The front edge of a robot's flat aluminium hatch has to hook under the deck and press a foam strip, 6 mm wide and 2 mm thick, up against it, squeezed by about a third. Taking that edge and the hatch's underside as zero, the deck begins 0.6 mm ahead with its underside 1 mm lower, cables pass 5 mm below the hatch, and the bay's side webs stand 151 mm apart. Water that drips through the seam must run out to those webs and not onto the electronics, the hatch goes in tilted by a few degrees and comes out by hand, and 300 are needed each year.

The hook must drop by little more than the thickness of a sheet, so it is a shallow joggle in 1.5 mm 5052-H32, laser cut and bent twice by only 10 degrees. The alloy bends and spot welds well to the hatch.

A 14 mm lap lies flat under the hatch for the spot welds. From there the sheet slopes down by 2.3 mm and runs level to 9 mm ahead of the hatch's edge. That leaves 1.3 mm below the deck, so the 2 mm foam is squeezed by a third. The lowest face lies 3.8 mm below the hatch, clear of the cables.

At 149 mm wide it ends 1 mm short of each web. Water that comes through the seam is held by the foam in front and the slope behind, and leaves at the two ends, down the webs.

The part in CadQuery (millimetres):

```python
"""Hatch tongue. It hooks under the deck, and leads what drips through the front seam out to the bay's side webs, past the electronics."""

from math import radians, tan
import cadquery as cq

SHEET, BEND_R = 1.5, 2
HATCH_PROUD = 1
TONGUE_L, TONGUE_W, TONGUE_REACH, TONGUE_LAP, TONGUE_DROP, TONGUE_SLOPE = 37, 149, 9, 14, HATCH_PROUD + 1.3, 10

heel = TONGUE_REACH - TONGUE_L
knee = heel + TONGUE_LAP
foot = knee + TONGUE_DROP / tan(radians(TONGUE_SLOPE))
shift = SHEET * tan(radians(TONGUE_SLOPE / 2))  # of the bends, from the top face to the underside

tongue = (
    cq.Workplane("XZ", origin=(0, TONGUE_W / 2, 0))
    .polyline([
        (TONGUE_REACH, -TONGUE_DROP),
        (foot, -TONGUE_DROP),
        (knee, 0),
        (heel, 0),
        (heel, -SHEET),
        (knee - shift, -SHEET),
        (foot - shift, -TONGUE_DROP - SHEET),
        (TONGUE_REACH, -TONGUE_DROP - SHEET),
    ])
    .close()
    .extrude(TONGUE_W)
)

# The bends: BEND_R inside, a sheet more outside
for x, z, r in [
    (foot, -TONGUE_DROP, BEND_R),
    (foot - shift, -TONGUE_DROP - SHEET, BEND_R + SHEET),
    (knee, 0, BEND_R + SHEET),
    (knee - shift, -SHEET, BEND_R),
]:
    tongue = tongue.edges(cq.selectors.NearestToPointSelector((x, 0, z))).fillet(r)

# The corners, seen from above
tongue = tongue.edges("|Z").fillet(2)

result = tongue
```
